A flat cable loops from a robot's column to its moving body, shaped by a steel spring strip inside the loop. This part fixes the strip's end and the cable's clip to the body's floor plate.

Measure from the strip's inner hole, on its upright mounting face, and from the floor's top. The strip is 26 mm wide and 0.3 thick, with two M3 clearance holes 13 apart, 9 above the floor. The clip takes one M3 screw, 13 inboard and 21.5 up. The floor's opening for the loop starts 2 mm behind the mounting face, so nothing can be fixed to the floor in front of that. The body's side wall stands 21.5 mm outboard.

The strip bends the joint with at most 0.16 N·m at each lift stroke. The body has one loop on each side, mirrored. That makes 400 anchors a year.

The loads are tiny, so access and hand decide the shape. I make a plain block, 22 x 40 x 27 mm, milled from a 6061 offcut.

Its upright face has five M3 threads, 8 deep: one in the middle and one 13 mm to each side at 9 mm height, and two more at 21.5 mm. Either side of the body uses three of them. The pattern is symmetric, so one part serves both hands.

Two 4.5 mm holes run down through the block for M4 screws into the floor. They lie 17 mm behind the face, well back from the floor's opening and behind the ends of the M3 threads. The block reaches 20 mm outboard, 1.5 mm short of the side wall. Its upright corners are rounded by 1 mm.

The part in CadQuery (millimetres):

```python
"""Band anchor. Takes the band's end and the clip over it, on either side of the body."""

import cadquery as cq

PITCH = {2.5: 0.45, 3: 0.5, 4: 0.7, 5: 0.8, 6: 1, 8: 1.25}  # ISO 261 coarse
CLEAR = {2.5: 2.9, 3: 3.4, 4: 4.5, 5: 5.5, 6: 6.6, 8: 9, 10: 11}  # ISO 273 medium
BAND_Y = 149.5
LANE = 6
FLOOR_Z = 320
FLOOR_T = 15
FLOOR_TOP = FLOOR_Z + FLOOR_T
CLIP_ARM = 10.5  # nylon P-clips; places the clip's screw


def pair(points):
    """Points (x, y) on both sides of the middle plane."""
    return [(x, s * y) for s in (-1, 1) for x, y in points]


def across(points):
    """Points (y, z) on both sides of the middle plane."""
    return [(s * y, z) for s in (-1, 1) for y, z in points]


def tapped(body, face, points, m, depth):
    """A blind thread; the tap drill goes three pitches deeper."""
    for d, deep in ((m, depth), (round(m - PITCH[m], 1), depth + 3 * PITCH[m])):
        body = body.faces(face).workplane(origin=(0, 0, 0)).pushPoints(points).hole(d, deep)
    return body


BAND_HOLES, LOOP_CLIP_Y = (-6.5, 6.5), BAND_Y - 1.5 * LANE - CLIP_ARM
ANCHOR_SCREW_Z = FLOOR_TOP + 9
ANCHOR = (22, 40, 27)
ANCHOR_Y = BAND_Y + BAND_HOLES[0]
ANCHOR_BOLTS = pair([(-17, 6.5)])
ANCHOR_CLIP_Z = FLOOR_TOP + 21.5

side = ANCHOR_Y - LOOP_CLIP_Y
screw_z, clip_z = ANCHOR_SCREW_Z - FLOOR_TOP, ANCHOR_CLIP_Z - FLOOR_TOP
anchor = (
    cq.Workplane("XY")
    .box(*ANCHOR, centered=(True, True, False))
    .translate((-ANCHOR[0] / 2, 0, 0))
    .edges("|Z")
    .fillet(1)
    .faces(">Z")
    .workplane(origin=(0, 0, 0))
    .pushPoints(ANCHOR_BOLTS)
    .hole(CLEAR[4])
)
anchor = tapped(anchor, ">X", [(0, screw_z)] + across([(side, screw_z), (side, clip_z)]), 3, 8)

result = anchor
```
